- Guides the sliding tube of a telescopic pole at the mouth of the outer tube, and acts as the stop at both ends of travel.
- Datum: the outer tube's mouth, positive upward.
- Outer tube: 19 mm outside, 17 mm bore, with one 4 mm hole through its rear wall at −7.
- Sliding tube: 15 mm outside, pushed through from below after this part is in place. Travel 584 mm.
- Bottom of travel: the pole's hook comes down on this part. Top of travel: a sleeve of 16.6 mm outside diameter on the sliding tube comes up against it. Allow 50 N for the hand's pull there.
- Side load from the sliding tube: about 35 N, the pole's lean included.
- It must go in without tools or glue and stay in.
- Two per product, 20,000 a year. Indoors.

Between a 15 mm tube and a 17 mm bore there is only 1 mm for a guide, so this is a thin nylon moulding, with a wall of 0.8 mm at the mouth. PA6 slides on aluminium and bends without cracking when it is snapped in.

The bore is 15.2 mm at the top and widens downward with its draft. A flange 2.5 mm high and 19 mm across rests on the tube's end and takes the hook. The body reaches 11 mm down, and its lower edge stops the sleeve.

A pip at the rear snaps into the 4 mm hole. A slit from the top down to the pip lets it give way, and its lower half is a ramp for pushing in. Its upper half is square and stands 0.6 mm into the tube's wall: 50 N on 3.8 × 0.6 mm is 22 MPa. Once the sliding tube is through, the pip has only 0.2 mm behind it, or about 0.4 mm with all play to one side, so its 0.6 mm can't leave the hole.

The model, in FreeCAD:

```python
"""Mouth bush. Slit down to a pip that snaps into the outer tube; the sliding tube, fitted after it, keeps the pip there. z = 0 is the tube's mouth."""

import FreeCAD as App
import Part
from FreeCAD import Vector
from math import radians, tan

DRAFT = 1
BORE_DRAFT = 0.6
RUN_PLAY = 0.2
GLUE_PLAY = 0.2
POLE_D = 19
SLIDER_D = 15
TUBE_WALL = 1
BUSH_H = 2.5
BUSH_L = 11
PIP_HOLE, PIP_H, PIP_Z = 4, 0.6, 7  # the bush snaps into a hole at the back of the tube
BORE = POLE_D - 2 * TUBE_WALL


def lean(height, draft=DRAFT):
    return height * tan(radians(draft))


def cored(d, narrow, wide):
    """A hole of diameter d at z = narrow that opens toward z = wide, as its core pin does."""
    length = abs(wide - narrow)
    return Part.makeCone(
        d / 2, d / 2 + lean(length, BORE_DRAFT), length, Vector(0, 0, narrow), Vector(0, 0, wide - narrow)
    )


def prism(corners, direction):
    """A solid from a closed outline of corners, extruded along direction."""
    return Part.Face(Part.makePolygon(corners + corners[:1])).extrude(direction)


def bush_slit():
    """At the back of the bush"""
    w, top = (PIP_HOLE - RUN_PLAY - 0.1) / 2, BUSH_H + 1
    w_top = w + lean(top + PIP_Z)
    return prism(
        [Vector(-w, 0, -PIP_Z), Vector(w, 0, -PIP_Z), Vector(w_top, 0, top), Vector(-w_top, 0, top)],
        Vector(0, POLE_D, 0),
    )


r, bore, slope, pip = (BORE - GLUE_PLAY) / 2, (SLIDER_D + RUN_PLAY) / 2, 0.1, (PIP_HOLE - RUN_PLAY) / 2

# The outline runs past the round pip; its ramp goes from the tip at mid-height to r - slope at the pip's lower end
tip = BORE / 2 + PIP_H
ramp = tip - (r - slope)
outline = [
    (bore - 1, 2 * pip),
    (tip, 2 * pip),
    (tip, 0),
    (tip - 2 * ramp, -2 * pip),
    (bore - 1, -2 * pip),
]
barb = prism([Vector(-2 * pip, y, z) for y, z in outline], Vector(4 * pip, 0, 0))
barb = barb.common(Part.makeCylinder(pip, POLE_D, Vector(0, 0, 0), Vector(0, 1, 0)))
barb.translate(Vector(0, 0, -PIP_Z))

flange = Part.makeCylinder(POLE_D / 2, BUSH_H)
flange = flange.makeFillet(0.6, [e for e in flange.Edges if e.BoundBox.ZMin > BUSH_H / 2])
shank = Part.makeCone(r - slope, r, BUSH_L, Vector(0, 0, -BUSH_L))

bush = flange.fuse(shank).cut(bush_slit()).fuse(barb)
bush = bush.cut(cored(2 * bore, BUSH_H, -BUSH_L)).removeSplitter()

result = bush
Part.show(result)
```
